At the right elbow of a small fighting robot, the forearm turns between a driven plate in front and this undriven one behind. With the elbow axis as datum, the plate's inner face lies 18.8 mm behind the arm's middle and receives a ball bearing of 8 x 12 x 3.5 mm. Above, it rests on the upper arm's rear face, which ends 27.1 mm over the axis. In that face, 23.5 mm up, are M3 threads 6.7 mm inboard and 12.7 mm outboard of the axis, and 2.5 mm dowels, 2.5 mm proud, at 2.3 mm inboard and 8.3 mm outboard. The forearm's end sweeps a 20.5 mm radius in front of the plate. A 10 N push on the hand, 132 mm out, loads the two pivots, 43.6 mm apart, with 30 N, in any direction across the axis. One plate a year.

The worst push is sideways: 30 N at the bearing, 23.5 mm below the fixings. The dowels are 10.6 mm apart and take it as 68 N each, about 11 MPa on their 2.5 mm of engagement. That is acceptable in ABS, and it keeps the shear off the two M3 screws.

The plate is milled from 6 mm ABS. The bearing is pressed 3.5 mm deep into a seat 0.08 mm under its size, against a 2.5 mm shoulder that touches only the outer ring.

All fixings are in one row, because the forearm's sweep leaves only a narrow strip of upper arm to screw to. From a top 26.6 mm wide the outline tapers to a 9.3 mm radius about the axis, which leaves 3.3 mm round the bearing. Screw and dowel holes all go straight through, and the outer edges have 0.5 mm chamfers.

The model, in CadQuery:

```python
"""Right elbow plate."""

import math
import cadquery as cq

ELBOW = (-3, -64.5)  # from the shoulder roll axis, across and along the upper arm
PLATE = 6
HORN_FACE, IDLE_FACE = 37.2, -0.4
FORK = (HORN_FACE - IDLE_FACE) / 2
OUTER = FORK + PLATE
BEARING_D = 12
BEARING_W = 3.5
BEARING_SHOULDER = 10.8
DOWEL_HOLE = 2.55
TIGHT, BREAK = 0.08, 0.5  # of a bearing in ABS; edge chamfer
CLEARANCE = {1.6: 1.8, 2: 2.4, 3: 3.4}
ARM_HALF = 13.3
ELBOW_TOP = -37.4
ELBOW_SCREW_Z = -41


def front(y):
    """Sketch plane (x, z) at depth y; it extrudes forward."""
    return cq.Workplane("XZ", origin=(0, y, 0))


def belt(plane, *wheels):
    """The outline that a belt takes, anticlockwise round wheels (x, y, r)."""
    pairs = list(zip(wheels, wheels[1:] + wheels[:1]))
    ways = [math.atan2(b[1] - a[1], b[0] - a[0]) + math.asin((a[2] - b[2]) / math.dist(a[:2], b[:2])) for a, b in pairs]

    def touch(wheel, way):
        return wheel[0] + wheel[2] * math.sin(way), wheel[1] - wheel[2] * math.cos(way)

    outline = plane.moveTo(*touch(wheels[0], ways[0]))
    for (a, b), come, go in zip(pairs, ways, ways[1:] + ways[:1]):
        turn = (go - come) % math.tau
        outline = outline.lineTo(*touch(b, come)).threePointArc(touch(b, come + turn / 2), touch(b, go))
    return outline.close()


ELBOW_SCREWS = [(s * 9.7, ELBOW_SCREW_Z) for s in (1, -1)]
ELBOW_DOWELS = [(s * 5.3, ELBOW_SCREW_Z) for s in (1, -1)]


def elbow_outline():
    return belt(
        front(OUTER),
        (*ELBOW, 9.3),
        (4.5, -47, 8.3),
        (ARM_HALF - 2, ELBOW_TOP - 2, 2),
        (2 - ARM_HALF, ELBOW_TOP - 2, 2),
    )


def make_left_elbow_plate():
    return (
        elbow_outline()
        .extrude(PLATE)
        # Press seat for an MR128, with a shoulder under its outer ring alone.
        .copyWorkplane(front(FORK))
        .pushPoints([ELBOW])
        .cboreHole(BEARING_SHOULDER, BEARING_D - TIGHT, BEARING_W)
        .faces("<Y or >Y")
        .edges()
        .chamfer(BREAK)
        .copyWorkplane(front(FORK))
        .pushPoints(ELBOW_SCREWS)
        .hole(CLEARANCE[3])
        .copyWorkplane(front(FORK))
        .pushPoints(ELBOW_DOWELS)
        .hole(DOWEL_HOLE)
    )


left = make_left_elbow_plate()

result = left.mirror("YZ")
```
